A painting robot's upper arm swings on a turret. If the control fails, something must stop the arm at each end of its swing without metal striking metal. One design serves both ends.

- Seat: a flat metal face, at least 36 x 84 mm, with the short side along the arm's radius. Threads may be cut in it.
- Striking face: cast iron, with up to 1.5° of draft. It covers the seat but for a strip of up to 4 mm along the edges.
- At the end of the working swing this face is still 28 mm from the seat. First contact must come before it is 23 mm away.
- Load: the drive's peak of 3,700 N m at a lever of 136 mm, so 27 kN. The arm may also arrive at its full speed of 110° a second (1.92 rad/s), stretched out, with an estimated 150 kg m² about its pivot. The motor's rotor, an estimated 0.0023 kg m², turns 156 times as fast as the arm and must be stopped with it.
- Paint mist reaches the place; thinner is not wiped on it.
- A damaged piece must be replaceable by itself.
- 600 a year, two for each robot.

The piece must give under 27 kN and put up with a drafted face, so I choose polyurethane of about 92 Shore A. A plain block can be sawn from strip and drilled, which needs no mould for 600 pieces.

It is 32 x 80 mm, leaving at least 2 mm of seat all round. At 25 mm thick it stays 3 mm clear in normal work and touches within the allowed band.

Two M6 button-head screws hold it, 44 mm apart. Their heads sit in 11.4 mm counterbores on 7 mm of material. That puts them 14.7 mm below the surface, so the arm meets polyurethane first. After the counterbores, 2,356 mm² remain: 27,200 / 2,356 = 11.5 MPa. How far the block squeezes at that pressure is to be tested.

That is the steady push alone. The rotor counts at the pivot as 0.0023 x 156² = 56 kg m², so at full speed arm and rotor also bring ½ x (150 + 56) x 1.92² = 380 J. To stop them within the 14.7 mm above the screw heads, the block must push back with 27.2 + 380 / 14.7 = 53 kN on average, and with more where the arm's weight leans on it. Whether it does is not yet shown: it must be tested with a blow of that energy, under the drive's push, before the block is relied on.

CAD program (FreeCAD, mm):

```python
"""Buffer."""

import FreeCAD as App
import Part
from FreeCAD import Vector

CLEARANCE = {3: 3.4, 4: 4.5, 5: 5.5, 6: 6.6, 8: 9, 10: 11, 12: 13.5}
BUTTON_HEAD = {3: (5.7, 2), 4: (7.6, 2.5), 5: (9.5, 3), 6: (10.5, 4)}

J2_BUFFER = (32, 80, 25)
spots = [(0, 22), (0, -22)]
screw = 6
grip = 7

width, length, thickness = J2_BUFFER
buffer = Part.makeBox(width, length, thickness, Vector(-width / 2, -length / 2, 0))
for x, y in spots:
    counterbore = Part.makeCylinder((BUTTON_HEAD[screw][0] + 0.9) / 2, thickness - grip + 0.5, Vector(x, y, grip))
    clearance = Part.makeCylinder(CLEARANCE[screw] / 2, grip + 1, Vector(x, y, -0.5))
    buffer = buffer.cut(counterbore).cut(clearance)

result = buffer
Part.show(result)
```
